- Job: main shell of a bench mixer. It carries a turning tube tray between two bearings and houses the drive and electronics.
- Datum: x from mid-length, y from mid-depth, z from the bench.
- Tray: axis at z 102, hubs from x -107 to 175, sweep radius 81 mm.
- Drive bearing 21 x 5 mm, x -119 to -114. Flanged idler bearing 15 x 5 mm, x 182.7 to 187.7, its 17 x 1.2 mm flange on the outer side. Up to 30 N on each.
- Motor plate: four screws at x -163 and -191, y ±25, seat at z 124.5; stall torque 2 N m.
- Circuit board: top at z 131, screws at x -214 and -146, y ±12. Its two switches (x -218.5, y 25 and x -142.5, y -23) and lamp (x -210, y 29.5) work through a bonded film, 92 x 66 mm, on top.
- DC socket: 12 mm thread with 11 mm flats, in the rear.
- A separate cover closes the underside and both ends. Ten 2.9 x 9.5 mm tapping screws hold it: from below at x -70, 25 and 120, y ±55, and at x 205, y ±27; from the left at y ±39, z 106.
- Footprint within 520 x 200 mm; 4 to 50 °C; wiped with ethanol.
- 3,000 a year.

One ABS moulding forms tower, trough and arm, so both bearing seats come from the same tool and nothing has to be lined up by hand. The wall is 3 mm.

The long sides lean in by about 10° and the trough's faces lean by 20° and 26°. This gives generous draft and a wide foot. The trough floor lies at z 15, 87 mm below the axis, which leaves 6 mm under the sweep.

Two round-topped bosses bring the bearings close to the tray's hubs. Their seats are 0.09 mm under the bearings' size for a press fit. The drive bearing stops against a 2.5 mm lip, and the idler's flange stops against its boss from inside. Both seats lie level, so they need slides. The socket hole is level too and needs a third, at the rear.

Motor and board hang from drafted, cored bosses under the tower's top. Ribs 1.6 mm thick stiffen the trough floor from below. The rim is rebated to a 1.5 mm lip that overlaps the cover. The film lies in a recess 0.35 mm deep.

CAD program (CadQuery, mm):

```python
"""Body."""

import cadquery as cq
from math import atan, cos, radians, sin, tan

LENGTH, BASE_Z, TOP_Z, FLOOR_Z, AXIS_Z = 460, 3, 138, 15, 102
BASE_HALF, TOP_HALF, SHOULDER_R, CROWN, EDGE_R = 65, 41.5, 9, 3, 2.5
KEEL = ((-211, -LENGTH / 2, 12), (160.5, LENGTH / 2 - 1, 16))  # outer ends: x at the base, x at the top, corner radius
TROUGH = ((-85.5, -131, 10), (150.5, 209.5, 14))  # inner faces of tower and arm: x at the floor, x at the top, corner radius
WALL = 3
LIP = 1.5
DRAFT = 1
NOSE_R, DRIVE_NOSE_X, IDLER_NOSE_X = 14.5, -111.5, 183  # the two bosses that hold the bearings
SCREW_L = 9.5
PILOT = 2.3
BOSS_D = 6.4
SMALL_SCREW_L = 6.5
SMALL_PILOT = 1.75
SMALL_BOSS_D = 5
END_SCREWS, END_SEAT_X, END_BOSS_X = [(y, 106) for y in (-39, 39)], -224, -211.5
RIB_XS, RIB_Y, RIB, BASE_SCREW_Y, SINK = (-70, 25, 120), 22, 1.6, 55, 0.8
BASE_SCREWS = [(x, y) for x in RIB_XS for y in (-BASE_SCREW_Y, BASE_SCREW_Y)]
ARM_SCREWS, ARM_SEAT_Z, WELL_WALL = [(205, y) for y in (-27, 27)], 107, 2.2
SOCKET_X = -190
SOCKET_Z = 35
SOCKET_D = 12
SOCKET_FLATS = 11
FILM_RECESS = 0.35
KEYPAD_R = 3
KEY_RISE = 0.6
KEYPAD = [(-226.5, 33), (-226.5, -26), (-190, -26), (-176, -33), (-134.5, -33), (-134.5, 33)]
KEYS = [(-218.5, 25), (-142.5, -23)]
LAMP = (-210, 29.5)
LAMP_D = 3
SWITCH_H = 7
KEY_PLAY = 0.3
KEY_HOLE = 9.5
BOARD_T = 1.6
BOARD_SCREWS = [(x, y) for x in (-214, -146) for y in (-12, 12)]
FILM_Z = TOP_Z - FILM_RECESS
BOARD_TOP = FILM_Z + KEY_RISE - KEY_PLAY - SWITCH_H
SHEET = 1.52
BRACKET_RISE = 21
BRACKET_SCREWS = [(x, y) for x in (-163, -191) for y in (-25, 25)]
DRIVE_BEARING, DRIVE_LIP = (12, 14.9, 21, 5), 2.5  # 6801-2RS: bore, inner ring, outside, width
IDLER_BEARING = (6, 7.6, 15, 5)
IDLER_SEAT = 3.5
CHAMFER = 0.4
PRESS = 0.09
LEAN = (BASE_HALF - TOP_HALF) / (TOP_Z - BASE_Z)


def hull(inset=0):
    """The housing's cross-section along its length: flat on the tower, crowned on the arm."""
    halves = []
    for way, crown in ((-1, 0), (1, CROWN)):
        foot, shoulder = [(BASE_HALF - LEAN * (z - BASE_Z), z) for z in (-10, TOP_Z - crown / 2)]
        section = cq.Workplane("YZ").moveTo(*shoulder)
        if crown:
            section = section.threePointArc((0, shoulder[1] + crown), (-shoulder[0], shoulder[1]))
        else:
            section = section.lineTo(-shoulder[0], shoulder[1])
        section = section.lineTo(-foot[0], foot[1]).lineTo(*foot).close()
        if inset:
            section = section.offset2D(-inset)
        half = section.extrude(way * (LENGTH / 2 + 10))
        halves.append(half.edges("|X").edges(">Z").fillet(SHOULDER_R - inset))
    return halves[0].union(halves[1])


def vee(ends, z, grow=0):
    """A wedge across the housing, with a flat bottom at z and two leaning ends."""
    top = TOP_Z + 40
    points = [(low, z) for low, _, _ in ends]
    points += [(low + (high - low) * (top - z) / (TOP_Z - z), top) for low, high, _ in reversed(ends)]
    side = cq.Workplane("XZ", origin=(0, BASE_HALF + 40, 0)).polyline(points).close()
    if grow:
        side = side.offset2D(grow, "intersection")
    part = side.extrude(2 * (BASE_HALF + 40))
    for (_, _, radius), end in zip(ends, ("<X", ">X")):
        part = part.edges("|Y").edges("<Z").edges(end).fillet(radius + grow)
    return part


def keel(inset=0):
    return vee(KEEL, BASE_Z, -inset)


def trough(grow=0):
    return vee(TROUGH, FLOOR_Z, grow)


def rim(edge):
    """Whether this edge is one where the trough cuts through the hull."""
    x, y, z = edge.Center().toTuple()
    return -150 < x < 220 and z > FLOOR_Z - WALL - 1 and (abs(y) > 1 or z > AXIS_Z)


def noses(inset=0):
    """The two bearing bosses: round on top, running out downward into the leaning faces."""
    depth, splay, drop = 22, 3, 26
    r = NOSE_R - inset + (depth - inset) * tan(radians(splay))  # at the wide inner end
    y, z, spread = r * cos(radians(splay)), r * sin(radians(splay)), drop * tan(radians(splay))
    nose = (
        cq.Workplane(cq.Plane(origin=(0, 0, depth), xDir=(-1, 0, 0), normal=(0, 0, -1)))
        .moveTo(y, z)
        .threePointArc((0, r), (-y, z))
        .lineTo(-y - spread, z - drop)
        .lineTo(y + spread, z - drop)
        .close()
        .extrude(depth - inset, taper=splay)
    )
    if not inset:
        nose = nose.faces("<Z").edges("not <Y").fillet(EDGE_R)
    tilt = cq.Location((0, 0, 0), (1, 0, 0), DRAFT)
    return [nose.val().moved(cq.Location(place) * tilt) for place in (DRIVE_NOSE, IDLER_NOSE)]


def taper_pin(start, d, length, grow=DRAFT, way=(0, 0, 1)):
    """A drafted round from its start along way: d at its start, growing by this angle a side."""
    return cq.Solid.makeCone(d / 2, d / 2 + length * tan(radians(grow)), length, cq.Vector(start), cq.Vector(way))


def keypad_outline():
    outline = cq.Wire.makePolygon([cq.Vector(x, y, TOP_Z) for x, y in KEYPAD], close=True)
    return outline.fillet2D(KEYPAD_R, outline.Vertices())


def on_axis(x, way=1):
    """On the tray's axis, with z along it and y up."""
    return cq.Plane(origin=(x, 0, AXIS_Z), xDir=(0, way, 0), normal=(way, 0, 0))


DRIVE_NOSE, IDLER_NOSE = on_axis(DRIVE_NOSE_X, -1), on_axis(IDLER_NOSE_X)

cover_top, bracket_top, board_under = BASE_Z + WALL, AXIS_Z + BRACKET_RISE + SHEET, BOARD_TOP - BOARD_T
within = hull(WALL - 1).cut(trough(WALL - 1)).intersect(keel(WALL))
# upright bosses: places, start, the screw's tip, outside and pilot hole
bosses = [(BASE_SCREWS, cover_top, BASE_Z + SINK + SCREW_L, BOSS_D, PILOT), (ARM_SCREWS, ARM_SEAT_Z + WELL_WALL, ARM_SEAT_Z + SCREW_L, BOSS_D, PILOT),
          (BRACKET_SCREWS, bracket_top, bracket_top - SHEET + SCREW_L, BOSS_D, PILOT), (BOARD_SCREWS, BOARD_TOP, board_under + SMALL_SCREW_L, SMALL_BOSS_D, SMALL_PILOT)]

fittings = (
    cq.Workplane("XY", origin=(0, 0, cover_top + 1))
    .pushPoints([(x, 0) for x in RIB_XS])
    .rect(RIB, 2 * BASE_HALF)
    .extrude(FLOOR_Z - cover_top, taper=-DRAFT)
)
fittings = fittings.union(
    cq.Workplane("XY", origin=(0, 0, cover_top + 1))
    .pushPoints([((RIB_XS[0] + RIB_XS[-1]) / 2, y) for y in (-RIB_Y, RIB_Y)])
    .rect(RIB_XS[-1] - RIB_XS[0], RIB)
    .extrude(FLOOR_Z - cover_top, taper=-DRAFT)
)
for places, start, _, d, _ in bosses:
    for x, y in places:
        fittings = fittings.union(taper_pin((x, y, start), d, 25))
for y, z in END_SCREWS:
    fittings = fittings.union(taper_pin((END_BOSS_X, y, z), BOSS_D + 0.3, 15, -DRAFT, (-1, 0, 0)))
    fittings = fittings.union(cq.Workplane("XY", origin=(END_BOSS_X - 7.5, 1.1 * y, z)).box(15, 6, 2))  # web to the side wall
fittings = fittings.intersect(within)

room = hull(WALL).cut(trough(WALL)).edges().filter(rim).fillet(WALL / 2)

body = hull().cut(trough()).edges().filter(rim).fillet(EDGE_R)
for nose in noses():
    body = body.union(nose)
# each nose stands in a leaning face and bounds a hole in it
roots = [edge for face in body.faces("%PLANE").vals() for wire in face.innerWires() for edge in wire.Edges()]
body = body.newObject(roots).fillet(2)
body = body.intersect(keel())
# the room, and a rebate for the cover
body = body.cut(room)
for nose in noses(WALL):
    body = body.cut(nose)
body = body.cut(hull(LIP).cut(keel(WALL)))
body = body.union(fittings)
for places, start, tip, _, pilot in bosses:
    body = body.cut(
        cq.Workplane("XY", origin=(0, 0, start)).pushPoints(places).circle(pilot / 2).extrude(tip + 0.6 - start)
    )
body = body.cut(
    cq.Workplane("YZ", origin=(END_SEAT_X + SCREW_L + 0.6, 0, 0)).pushPoints(END_SCREWS).circle(PILOT / 2).extrude(-SCREW_L)
)

# bearing seats: the drive bearing lies between a lip and the shaft's shoulder, the idler's flange between its boss and a rib of the cover
bore, inner, outside, width = DRIVE_BEARING
drive = cq.Workplane(DRIVE_NOSE)
body = (
    body.union(taper_pin(DRIVE_NOSE.toWorldCoords((0, 0, 2)), outside + 4.6, DRIVE_LIP + width - 2, -DRAFT, DRIVE_NOSE.zDir))
    .cut(drive.workplane(offset=-2).circle(bore / 2 + 0.3).extrude(8))
    .cut(cq.Workplane(DRIVE_NOSE).workplane(offset=2).circle(inner / 2 + 1.5).extrude(2))
    .cut(cq.Workplane(DRIVE_NOSE).workplane(offset=DRIVE_LIP).circle((outside - PRESS) / 2).extrude(width))
)
lead_in = cq.Solid.makeCone(
    outside / 2 - CHAMFER,
    outside / 2 + CHAMFER,
    1.4,
    DRIVE_NOSE.toWorldCoords((0, 0, DRIVE_LIP + width - 1.4)),
    DRIVE_NOSE.zDir,
)
body = body.cut(lead_in)
_, _, outside, width = IDLER_BEARING
body = body.union(taper_pin(IDLER_NOSE.toWorldCoords((0, 0, 2)), outside + 4, IDLER_SEAT - 2, -DRAFT, IDLER_NOSE.zDir))
body = body.copyWorkplane(cq.Workplane(IDLER_NOSE).workplane(offset=IDLER_SEAT)).cskHole(
    outside - PRESS, outside + CHAMFER, 60, width
)

# keypad
body = body.cut(cq.Workplane(obj=keypad_outline().offset2D(0.3)[0]).toPending().extrude(-FILM_RECESS))
body = body.cut(cq.Workplane("XY", origin=(0, 0, TOP_Z)).pushPoints(KEYS).circle(KEY_HOLE / 2).extrude(-WALL))
body = body.cut(cq.Workplane("XY", origin=(0, 0, TOP_Z)).center(*LAMP).circle(LAMP_D / 2 + 0.1).extrude(-WALL))

# socket hole: level, through the leaning rear wall
socket_y = BASE_HALF - LEAN * (SOCKET_Z - BASE_Z) - WALL / 2 * cos(atan(LEAN))
socket_at = (SOCKET_X, socket_y + WALL, SOCKET_Z - WALL / 2 * sin(atan(LEAN)))
flats = cq.Workplane("XZ", origin=socket_at).rect(2 * SOCKET_D, SOCKET_FLATS + 0.6).extrude(2 * WALL)
body = body.cut(cq.Workplane("XZ", origin=socket_at).circle(SOCKET_D / 2 + 0.25).extrude(2 * WALL).intersect(flats))

result = body
```
